Each wheel of a four-wheel-drive racing robot has its own motor, and this gear passes the drive to the wheel at 7:1. It meshes with a brass pinion of 8 teeth, module 0.5, profile shift +0.3, at 16 mm centres. Measured outward from the motor bracket's face, the pinion's teeth run from 1.8 to 6.3 mm. The wheel's inner disc has its face at 7.5 mm, with a centring boss 11.94 mm across that stands 2 mm towards the bracket. Four M2 studs on an 18 mm circle come through the disc. A fixed axle collar, 10 mm across, fills the middle out to 5 mm. Stall torque at the wheel is 0.095 N m and free speed 2,860 rpm, running dry and open to dust. Four a year are needed.

Seven times eight gives 56 teeth, and a shift of −0.3 keeps the 16 mm centres. Acetal runs dry against brass, so I turn the blank from rod and hob it.

The teeth are 3 mm wide, from 2.4 to 5.4 mm out, so the wider pinion covers them on both sides. At stall the tooth force is 0.095/0.014 = 6.8 N. With a form factor of about 0.4, that is some 11 MPa at the root, which acetal carries easily.

A 23 mm hub runs on to the disc's face, for 5.1 mm in all. It is smaller than the tooth root, so the hob runs clear at both ends. Its 12 mm bore centres on the disc's boss and clears the fixed collar by 1 mm all round.

The four M2 holes are tapped right through the hub, so no nuts are needed near the bracket. They keep 2 mm of wall to the bore and 1.5 mm to the hub's outside.

CAD program (build123d, mm):

```python
"""Wheel gear. Origin on the wheel's axis, in the gear's face towards the bracket, 2.4 mm out from the bracket's face; z points outward, to the disc."""

import math
from build123d import *

UP = (Align.CENTER, Align.CENTER, Align.MIN)
SIDES = (-1, 1)  # the two flanks of a tooth
LEAD_IN = 0.3
MODULE = 0.5
GEAR_TEETH = 56
SHIFT, BACKLASH = 0.3, 0.04
GEAR_W, GEAR_AT, GEAR_HUB_D = 3, 2.4, 23
WHEEL_AT = 7.5
DISC_BOSS_D = 12
STUD_CIRCLE = 18
STUDS = [(STUD_CIRCLE / 2 * a, STUD_CIRCLE / 2 * b) for a, b in ((1, 0), (0, 1), (-1, 0), (0, -1))]


def gear_outline(teeth, shift):
    """Involute teeth of 20 degrees; the first lies on +x."""
    pressure, pitch = math.radians(20), MODULE * teeth / 2
    base, tip, root = pitch * math.cos(pressure), pitch + MODULE * (1 + shift), pitch - MODULE * (1.25 - shift)
    thick = MODULE * (math.pi / 2 + 2 * shift * math.tan(pressure)) - BACKLASH

    def flank(r, tooth, hand):
        roll = math.acos(min(base / r, 1))
        a = 2 * math.pi * tooth / teeth + hand * (thick / 2 / pitch + math.tan(pressure) - pressure - math.tan(roll) + roll)
        return r * math.cos(a), r * math.sin(a)

    radii = (max(base, root), (max(base, root) + tip) / 2, tip)
    with BuildSketch(mode=Mode.PRIVATE) as outline:
        with BuildLine():
            for k in range(teeth):
                for hand in SIDES:
                    ThreePointArc(*[flank(r, k, hand) for r in radii])
                    if root < base:
                        Line(flank(root, k, hand), flank(base, k, hand))
                Line(flank(tip, k, -1), flank(tip, k, 1))
                Line(flank(root, k, 1), flank(root, k + 1, -1))
        make_face()
    return outline.sketch


outline = gear_outline(GEAR_TEETH, -SHIFT)
with BuildPart() as gear:
    extrude(outline, amount=GEAR_W, dir=(0, 0, 1))
    Cylinder(GEAR_HUB_D / 2, WHEEL_AT - GEAR_AT, align=UP)
    with Locations((0, 0, WHEEL_AT - GEAR_AT)):
        CounterSinkHole(DISC_BOSS_D / 2, DISC_BOSS_D / 2 + LEAD_IN, counter_sink_angle=90)  # centres on the disc's boss
    with Locations(*STUDS):
        Hole(1)  # M2

result = gear.part
```
